The drone's electronics hull has to breathe as it climbs 150 m, and rain must stay out. Most of the air passes through six louvres at the tail, 130 × 5 mm each, with a filter mat behind them. Design the piece that fills the vent slot in the hull's shoulder.

Seen square from the side, the slot is 120 × 7 mm overall with round ends, and slopes 5° along the hull. It goes through a 1.5 mm plastic shell. The wall there leans in 25° from upright, and along the slot's upper half it starts to round into the roof at a 32 mm radius. Take the shell's outer skin as datum.

A self-adhesive membrane, 123 × 10 mm, goes on the back of your piece and needs a smooth border to stick to. The piece is fitted from inside. It may reach 6 mm in from the skin and must not stand proud of it. Expect sun, salt spray and only slight air pressure. We need 25 a year.

The piece has to follow a leaning, curving wall, and 25 a year pay for no mould, so I sinter it in PA12 and take both faces from the hull's own surface.

It has two layers. The outer one fills the slot with 0.4 mm to spare all round, and stays 0.4 mm below the skin so that nothing stands proud. The inner one is a flange, 130 × 17 mm and 1.6 mm thick. It laps the slot by 5 mm on every side for the glue, with a 0.2 mm glue line, and gives the 10 mm membrane a border to stick to. As sintered, that border is grainy, not smooth as the membrane needs, so I have the back rubbed down with fine paper and sealed with a thin coat of lacquer, clear of the holes; the membrane goes on once that is dry. The whole reaches 3.3 mm in from the skin.

Air passes through five 2 mm holes, 24 mm apart, about 16 mm² in all. The membrane breathes only over them, so on a climb the louvres at the tail, about 3,900 mm², carry most of the air. The solid face between them keeps driven rain and fingers off most of the membrane.

The model, in build123d:

```python
"""Vent strip. Fills the slot in the shoulder and is bonded behind it; its pinholes even out the pressure through a membrane.
The origin is the middle of the hull's belly, not the skin; the nose points to -x, z is up, and the strip lies on the -y side."""

import functools
import math
from build123d import *

BOND = 0.2  # glue line
SHELL_WALL, SHELL_DRAFT, SHELL_LEAN, ROOF_PITCH = 1.5, 3, 25, 10
SKIRT_Z, SKIRT_HALF = -2, 123.7
SHELL_ROWS = [(-560, 98, 148), (-330, 115, 196), (-100, 133, 234), (130, 150, 257), (360, 167, 258), (620, 183, 231)]  # x, crease, eave
CREASE_R, SHOULDER_R, CROWN_R = 20, 32, 270
CAP_WALL = 1.6
VENT_AT = (14, 232)
VENT = (120, 7)
VENT_SLOPE = 5
VENT_LAP = 5


def shell_section(x, crease, eave, inset, foot):
    draft, lean, pitch = (math.tan(math.radians(a)) for a in (SHELL_DRAFT, SHELL_LEAN, ROOF_PITCH))
    at_crease = SKIRT_HALF - (crease - SKIRT_Z) * draft
    at_eave = at_crease - (eave - crease) * lean
    ridge = eave + at_eave * pitch
    side = [(SKIRT_HALF + (SKIRT_Z - foot + inset) * draft, foot - inset), (at_crease, crease), (at_eave, eave)]
    with BuildSketch(Plane.YZ.offset(x)) as section:
        Polygon(*side, (0, ridge), *[(-y, z) for y, z in side[::-1]], align=None)
        for z, radius in ((crease, CREASE_R), (eave, SHOULDER_R), (ridge, CROWN_R)):
            fillet([v for v in section.vertices() if abs(v.Y - z) < 0.01], radius)
        if inset:
            offset(amount=-inset, kind=Kind.INTERSECTION)
    return section.sketch


@functools.cache
def hull(inset=0.0, foot=SKIRT_Z):
    """The fuselage, or what lies an inset under its skin, with both ends cut square."""
    with BuildPart() as body:
        loft([shell_section(*row, inset, foot) for row in SHELL_ROWS])
    return body.part


def vent_slot(more=0.0):
    with BuildSketch(Plane.XZ) as slot:
        with Locations(VENT_AT):
            SlotOverall(VENT[0] + 2 * more, VENT[1] + 2 * more, rotation=VENT_SLOPE)
    return slot.sketch


def vent_layer(more, outer, inner):
    with BuildPart() as layer:
        extrude(vent_slot(more), amount=2 * SKIRT_HALF, dir=(0, -1, 0))
        add(hull(outer), mode=Mode.INTERSECT)
        add(hull(inner), mode=Mode.SUBTRACT)
    return layer.part


with BuildPart() as strip:
    add(vent_layer(VENT_LAP, SHELL_WALL + BOND, SHELL_WALL + BOND + CAP_WALL))  # its back is rubbed down and lacquered for the membrane, clear of the holes
    add(vent_layer(-2 * BOND, 0.4, SHELL_WALL + 1))
    with BuildSketch(Plane.XZ):
        with Locations(Pos(*VENT_AT) * Rot(0, 0, VENT_SLOPE)), GridLocations(VENT[0] / 5, 1, 5, 1):
            Circle(1)
    extrude(amount=2 * SKIRT_HALF, dir=(0, -1, 0), mode=Mode.SUBTRACT)

result = strip.part
```
